A small bar-code reader rides on a robot's detector head and has to be aimed at the labels of drums. It hangs on a clamp block 30 mm long with a 22.1 mm bore. Reader and block weigh about 0.35 kg together.

The head's carrier plate is 70 mm thick and has a through bore of 22.1 mm with an M6 set screw from the side. Measured from the plate's front face, the block's centre normally sits 102 mm forward. The fitter must be able to slide it 25 mm either way and to turn it. Design the piece that carries the block.

It gets wiped down often in a contaminated area, so it must not rust or hold dirt. Up to 300 a year.

Both bores are round and 22.1 mm wide, and the block has to slide and turn. A plain round rod of 22 mm does all of this. Ground stainless 304 bar comes to size with a smooth surface that wipes clean, so the only work is sawing it to length and finishing the ends.

Both ends are faced smooth after sawing and have a 0.5 mm chamfer. A sawn end is rough and holds dirt, and its burr can tear a glove or catch in the bores, which leave only 0.05 mm all round.

The length is 216 mm. Of this, 70 mm fills the carrier's bore, so the set screw bears on full material and the rear end is flush. The other 146 mm stands out in front. The block ends at 117 mm in its normal place, which leaves 29 mm of rod beyond it for the forward adjustment.

Stiffness needs no attention: 3.4 N at 102 mm bends a 22 mm steel rod by less than 0.001 mm. Flats, threads or a stop collar would only collect dirt.

The part in CadQuery (millimetres):

```python
"""Reader rod. Its rear end is z = 0, flush with the carrier's rear face, and z points forward; the carrier's front face is at z = 70.
READER_ROD_END is measured from the middle of the carrier's thickness, with forward negative."""

import cadquery as cq

CARRIER_THICK = 70
ROD_D = 22
READER_ROD_END = -181
LEAD_IN = 0.5  # chamfer on both ends, which are faced smooth after sawing

result = (
    cq.Workplane("XY")
    .circle(ROD_D / 2)
    .extrude(CARRIER_THICK / 2 - READER_ROD_END)
    .faces("<Z or >Z")
    .edges()
    .chamfer(LEAD_IN)
)
```
